An idler carries the drive from a gearbox's last pinion to the output gear of a small tracked robot. We need 60,000 a year.

Datum: the idler's own axis, a fixed 2 mm steel pin, and the housing's seat face at its foot.
- Pinion: 10 teeth, shift 0.3, 9.78 mm ahead, from 0.1 to 4.6 mm above the seat.
- Output gear: 13 teeth, shift 0.25, 8.20 mm behind and 6.8 mm to one side (10.65 mm between centres), from 0.1 to 4.5 mm.
- Both are module 0.6, 20° pressure angle.
- Another wheel turns across this gear's face, 4.6 mm above the seat, and has 0.1 mm of play toward it.
- The cover's boss round the pin, 4 mm across, stops this gear 4.5 mm above the seat.
- The housing leaves 7.8 mm from the axis.
- A stalled motor puts up to 40 N on each mesh. Greased, enclosed.

Both centre distances are met by 22 teeth of module 0.6 without shift: 0.6 × (16 + 0.3) = 9.78 and 0.6 × (17.5 + 0.25) = 10.65. The tips reach 7.2 mm from the axis, inside the housing's 7.8.

The width is 4.2 mm, which leaves 0.3 to the wheel that crosses its face while the gear runs 0.1 above its seat. With this gear out against the cover's boss and that wheel 0.1 in, both faces stand at 4.5 mm and just touch. Spur teeth do not press them together, and this gear has 0.3 of end play to give way, so they only brush in the grease. If both tooth forces add up, the pin carries 80 N, or about 10 MPa over 2 mm of diameter and 3.9 mm of bore. Greased acetal takes that during a stall, so it runs straight on the pin with 0.12 of play.

A solid disc this thick would cool slowly and sink in the mould. A 3 mm deep ring pocket between a 4 mm hub and a 9 mm rim leaves a 1.2 mm web. Under the tooth roots 1.35 mm of rim remains. The flat face is toward the crossing wheel.

CAD program (CadQuery, mm):

```python
"""Idler gear, about its axis. z = 0 is its pocketed face, which is toward the seat and drawn 0.1 above it; z runs toward the crossing wheel."""

from math import acos, cos, pi, radians, sin, tan
import cadquery as cq

LEAST_DRAFT = 0.6
LEAD_IN = 0.3
IDLER_GEAR = (22, 0.6, 0)
PRESSURE_ANGLE, BACKLASH, DEDENDUM, SHORT_ADDENDUM, ROOT_R = 20, 0.1, 1.25, 0.85, 0.28
BORE_PLAY = 0.12
IDLER_GEAR_W = 4.2
GEAR_WEB, GEAR_RIM_D, GEAR_HUB_D = 1.2, 9, 4
PIN_D = 2


def polar(r, angle, centre=(0, 0)):
    return centre[0] + r * cos(angle), centre[1] + r * sin(angle)


def bore(d, length, draft=LEAST_DRAFT):
    """A bore, d across at its far end, with a lead-in at its mouth."""
    mouth = d / 2 + length * tan(radians(draft))
    return turned([(0, 0), (mouth + LEAD_IN * 0.7, 0), (mouth, LEAD_IN), (d / 2, length), (0, length)])


def turned(profile):
    """The solid of revolution of points (r, z)."""
    return cq.Workplane("XZ").polyline(profile).close().revolve(360, (0, 0, 0), (0, 1, 0))


def gear_outline(gear):
    """Involute spur teeth with round roots, the first on +x; those with profile shift have a shortened tip."""
    teeth, module, shift = gear
    alpha, pitch = radians(PRESSURE_ANGLE), module * teeth / 2
    base, tip, root = pitch * cos(alpha), pitch + module * (SHORT_ADDENDUM + shift if shift else 1), pitch - module * (DEDENDUM - shift)
    involute = lambda r: tan(acos(base / r)) - acos(base / r)
    half = lambda r: (module * (pi / 2 + 2 * shift * tan(alpha)) - BACKLASH / 2) / (2 * pitch) + involute(pitch) - involute(r)
    start = max(base, root + ROOT_R)
    mid = (start + tip) / 2
    step = 2 * pi / teeth
    outline = cq.Workplane("XY").moveTo(*polar(start, -half(start)))
    for k in range(teeth):
        middle = k * step
        outline = (
            outline
            .threePointArc(polar(mid, middle - half(mid)), polar(tip, middle - half(tip)))
            .threePointArc(polar(tip, middle), polar(tip, middle + half(tip)))
            .threePointArc(polar(mid, middle + half(mid)), polar(start, middle + half(start)))
            .threePointArc(polar(root, middle + step / 2), polar(start, middle + step - half(start)))
        )
    return outline.close()


def make_idler_gear():
    hub, rim, depth = GEAR_HUB_D / 2, GEAR_RIM_D / 2, IDLER_GEAR_W - GEAR_WEB
    return (
        gear_outline(IDLER_GEAR)
        .extrude(IDLER_GEAR_W)
        .cut(turned([(hub, 0), (rim, 0), (rim - LEAD_IN, depth), (hub + LEAD_IN, depth)]))
        .cut(bore(PIN_D + BORE_PLAY, IDLER_GEAR_W, 0))
    )


result = make_idler_gear()
```
